This cross-member of a duct robot houses two wheel motors, tail to tail, under the deck. Datum: its axis at mid-length.

- Deck: lies 20.5 mm above; four M3 screws at ±11 fore and aft, ±35 along. Its 1 mm lip hangs down from 14 mm forward and locates the part.
- A plate tongue, 25 wide and 1.5 thick, lies under the deck at mid-length. Motor plugs rise there through a 12 mm port, sealed by an O-ring 15 × 1.5.
- End caps seat at ±57: spigot 37.95 × 8 with O-ring, three M3 screws on a 44.5 circle, one straight down.
- Rings of 37.9 outside diameter steady the motors between 15 and 23 mm from the middle. Each needs an end stop and an M4 set screw, reached from 40° above the front.
- The floor is 42.5 below; 15 mm debris must pass.
- Each wheel can apply 4.25 N m of bending.
- Dust and mist stay out. 150 a year.

Thick 6061 tube, 51 mm across, leaves 17 mm over the floor. I bore it to 38 from both ends and mill the rest.

The middle 30 mm keeps a 33 mm bore. Its two shoulders stop the steady rings. It also saves the seal: the tongue's slot is 1.6 deep, so its floor lies 18.9 above the axis, and a 38 bore (radius 19) would break through it.

The end walls are 6.5 thick, which leaves 1.75 of metal on either side of each M3 hole, tapped 7.5 deep. Over the bore's crown the deck's flat has only 1.5 mm of metal; at the deck screws, 11 mm off centre, it has 5 mm for thread.

A step 1.2 deep, 14 mm forward, gives the deck's lip a shoulder to locate on. The set screws sit in countersunk mouths. The part is anodised.

The part in FreeCAD (millimetres):

```python
"""Front tube. z is its axis, from mid-length; y is up and -x is forward."""

import math

import FreeCAD as App
import Part
from FreeCAD import Vector

EDGE = 0.5  # lead-in and edge chamfers
TUBE_D, TUBE_L = 51, 114
TUBE_BORE, CORE_D, CORE_L = 38, 33, 30  # the stock's bore is left in the middle, as a shoulder for both steadies
TUBE_FLAT, TUBE_SHOULDER, SHOULDER_H = 20.5, 14, 1.2  # seat for the deck
TUBE_SCREWS = [(x, z) for x in (-11, 11) for z in (-35, 35)]
WIRE_HOLE = 12  # passes a motor's plug
PORT_GROOVE, PORT_DEPTH = (14.8, 19), 1.05  # for O-ring 15 x 1.5
STEADY_AT, FRONT_STEADY, STEADY_SINK = 19, 140, 6  # the steadies' set screws, in countersunk mouths
CAP_PCD, CAP_SCREWS, CAP_TURN, CAP_TAP = 44.5, 3, 30, 7.5
PLATE_T = 1.5
TONGUE_W = 25
TONGUE_SLOT_W, TONGUE_SLOT = TONGUE_W + 0.6, PLATE_T + 0.1
steady_angle = math.radians(FRONT_STEADY)


def ring(outer_d, inner_d, length, base, axis=Vector(0, 0, 1)):
    outer = Part.makeCylinder(outer_d / 2, length, base, axis)
    return outer.cut(Part.makeCylinder(inner_d / 2, length, base, axis))


tube = ring(TUBE_D, TUBE_BORE, TUBE_L, Vector(0, 0, -TUBE_L / 2))
tube = tube.makeChamfer(EDGE, [e for e in tube.Edges if isinstance(e.Curve, Part.Circle)])
tube = tube.fuse(ring(TUBE_BORE, CORE_D, CORE_L, Vector(0, 0, -CORE_L / 2))).removeSplitter()

seat = [
    (TUBE_D, TUBE_FLAT),
    (TUBE_D, TUBE_D),
    (-TUBE_D, TUBE_D),
    (-TUBE_D, TUBE_FLAT - SHOULDER_H),
    (-TUBE_SHOULDER, TUBE_FLAT - SHOULDER_H),
    (-TUBE_SHOULDER, TUBE_FLAT),
]
profile = Part.makePolygon([Vector(x, y, -TUBE_L) for x, y in seat + seat[:1]])
tube = tube.cut(Part.Face(profile).extrude(Vector(0, 0, 2 * TUBE_L)))

# takes the channel plate's tongue
slot_y = TUBE_FLAT - TONGUE_SLOT
tube = tube.cut(Part.makeBox(TUBE_D, TUBE_D, TONGUE_SLOT_W, Vector(-TUBE_D / 2, slot_y, -TONGUE_SLOT_W / 2)))
tube = tube.cut(ring(PORT_GROOVE[1], PORT_GROOVE[0], PORT_DEPTH, Vector(0, slot_y, 0), Vector(0, -1, 0)))

holes = [Part.makeCylinder(WIRE_HOLE / 2, TUBE_D, Vector(0, 0, 0), Vector(0, 1, 0))]
for x, z in TUBE_SCREWS:
    holes.append(Part.makeCylinder(3 / 2, TUBE_D, Vector(x, 0, z), Vector(0, 1, 0)))

outward = Vector(math.cos(steady_angle), math.sin(steady_angle), 0)
for z in (-STEADY_AT, STEADY_AT):
    mouth = outward * (TUBE_D / 2) + Vector(0, 0, z)
    hole = Part.makeCylinder(4 / 2, TUBE_D / 2, mouth, -outward)
    sink = Part.makeCone(STEADY_SINK / 2, 0, STEADY_SINK / 2, mouth, -outward)
    holes.append(hole.fuse(sink))

for z in (-TUBE_L / 2, TUBE_L / 2):
    for i in range(CAP_SCREWS):
        a = math.radians(CAP_TURN + i * 360 / CAP_SCREWS)
        base = Vector(CAP_PCD / 2 * math.cos(a), CAP_PCD / 2 * math.sin(a), z - CAP_TAP)
        holes.append(Part.makeCylinder(3 / 2, 2 * CAP_TAP, base))

for hole in holes:
    tube = tube.cut(hole)

result = tube
Part.show(result)
```
